A 38 x 48 mm reinforced EPDM coolant hose has to be joined to the back of a ball valve. Positions are from the valve body's rear face. Forward of it, the body has an M50 x 1.5 port with a cone for an O-ring at its mouth, and room for 10 mm of stud. A PTFE seat ring, 39.8 mm in diameter, must be held from 3 to 10 mm in. Its rear 1.4 mm is turned down to 35 mm, and a 35 x 2 mm O-ring sits there and presses on the step. Behind the face the hose's end lies at 78 mm. A 9 mm ear clamp is centred at 87 mm and a 24 mm crimp band at 154 mm. The flow is 60 l/min through a 30 mm ball. At 20.7 bar the pressure pulls on the hose with 2.3 kN. It is tightened with a spanner, and 4,000 are made a year.

One piece can be stud, spanner hexagon and hose tail, so there is no extra joint to leak. It is turned from 55 mm hexagon bar in 316.

At the front an M50 x 1.5 stud, 10 mm long, ends in a plain neck for a 47 x 2 mm O-ring and a collar that stops on the body. Its face has a 40 mm pocket for the seat ring. The floor leaves 1.5 mm behind the ring's step for the 2 mm O-ring, which keeps the seat pressed on the ball.

The bore is 30 mm, like the ball, and opens to 34 mm at the tip. The hexagon survives for 16 mm next to the hose's end. Beyond it the hose goes over a 39 mm shank with seven barbs of 40.6 mm: two under the clamp, four under the band and one at the nose. Each has a steep side towards the valve, against the pull, and a long ramp that the hose slides up. The 4.5 mm wall stands up to the crimping.

The part in OpenSCAD (millimetres):

```openscad
// Valve tail; z runs forward from the middle of the ball, so the valve body's rear face is at z = -25.

$fn = 96;
eps = 0.01;

THREAD = 50;  // M50 x 1.5
PITCH = 1.5;
NECK = 47.7;
NECK_LENGTH = 3.15;
STUD = 10;
RING_GROOVE_W = 2;
HOSE_BORE = 38;
BARB_LAND = 39;
BARB_D = 40.6;
BARB_PITCH = 6;
BARB_CREST = 0.5;
BARB_RAMP = 2.5;
BARB_NOSE = 8;
CLAMP_AT = 9;
BAND_AT = 76;
TAIL_L = 78;
TAIL_AF = 55;
TAIL_HEX = 16;
TAIL_HUB = 51;
TAIL_HUB_L = 34;
TAIL_D = 44;
TAIL_SEAM = 55;
TAIL_COLLAR = TAIL_AF - 0.4;
TAIL_COLLAR_L = 3;
BLOCK_BACK = -25;
BALL_BORE = 30;
BALL_SEAT_D = 40;
POCKET_FLOOR = 22.1;
TAIL_FACE = BLOCK_BACK - TAIL_L;

// Outlines are lists of [diameter, z].

// A threaded stud with its O-ring neck, under a shoulder at z = 0.
function stud() =
    let (lead = 0.7 * PITCH, neck = -NECK_LENGTH)
    [[THREAD - 2 * lead, -STUD], [THREAD, lead - STUD], [THREAD, neck], [NECK, neck], [NECK, 0]];

// The 30 degree chamfers on both ends of a hexagon.
function hexagon(flats, low, high) =
    let (face = flats - 0.4,
         corners = flats / cos(30) + 0.2,
         rise = (corners - face) / 2 * tan(30))
    [[face, low], [corners, low + rise], [corners, high - rise], [face, high]];

// A diameter with a chamfer at each end.
function land(d, low, high, below = 0.3, above = 0.3) = concat(
    below > 0 ? [[d - 2 * below, low]] : [],
    [[d, low + below], [d, high - above]],
    above > 0 ? [[d - 2 * above, high]] : []
);

function groove(d, root, middle, width = RING_GROOVE_W) = [
    [d, middle - width / 2], [root, middle - width / 2],
    [root, middle + width / 2], [d, middle + width / 2]
];

function flipped(outline, about = 0) =
    [for (i = [len(outline) - 1 : -1 : 0]) [outline[i][0], about - outline[i][1]]];

// A hose tail with two barbs under the clamp, four under the crimped band and one at its nose.
function barb(clamp, band) =
    let (crests = concat([for (i = [0 : 1]) clamp + BARB_PITCH * (i - 0.5)],
                         [for (i = [0 : 3]) band + BARB_PITCH * (i - 1.5)]),
         last = band + BARB_PITCH * 2.5)
    concat(
        [[BARB_LAND, 0]],
        [for (z = crests) each [[BARB_LAND, z], [BARB_D, z], [BARB_D, z + BARB_CREST],
                                [BARB_LAND, z + BARB_CREST + BARB_RAMP]]],
        [[BARB_LAND, last], [BARB_D, last], [HOSE_BORE - 1.5, last + BARB_NOSE]]
    );

VALVE_BARB = barb(CLAMP_AT, BAND_AT);
VALVE_BARB_L = VALVE_BARB[len(VALVE_BARB) - 1][1];
TAIL_FRONT = BLOCK_BACK + STUD;
TAIL_TIP = TAIL_FACE - VALVE_BARB_L;
VALVE_TAIL_OUT = concat(
    flipped(VALVE_BARB, TAIL_FACE),
    hexagon(TAIL_AF, TAIL_FACE, TAIL_FACE + TAIL_HEX),
    land(TAIL_HUB, TAIL_FACE + TAIL_HEX, TAIL_FACE + TAIL_HUB_L, 0, 2),
    [[TAIL_D, TAIL_FACE + TAIL_HUB_L]],
    groove(TAIL_D, TAIL_D - 2, TAIL_FACE + TAIL_SEAM),
    [[TAIL_D, BLOCK_BACK - TAIL_COLLAR_L]],
    land(TAIL_COLLAR, BLOCK_BACK - TAIL_COLLAR_L, BLOCK_BACK, 0.5, 0),
    flipped(stud(), BLOCK_BACK)
);
VALVE_TAIL_IN = [
    [BALL_BORE + 4, TAIL_TIP - eps], [BALL_BORE + 4, TAIL_TIP],
    [BALL_BORE, TAIL_TIP + BARB_NOSE], [BALL_BORE, -POCKET_FLOOR],
    [BALL_SEAT_D, -POCKET_FLOOR], [BALL_SEAT_D, TAIL_FRONT + eps]
];

// The half section between an outline and the z axis.
module section(outline) {
    polygon(concat(
        [[0, outline[len(outline) - 1][1]], [0, outline[0][1]]],
        [for (p = outline) [p[0] / 2, p[1]]]
    ));
}

module outside() {
    rotate_extrude() section(VALVE_TAIL_OUT);
}

module bore() {
    rotate_extrude() section(VALVE_TAIL_IN);
}

module flats() {
    cylinder(d = TAIL_AF / cos(30), h = 600, center = true, $fn = 6);
}

difference() {
    intersection() {
        outside();
        flats();
    }
    bore();
}
```
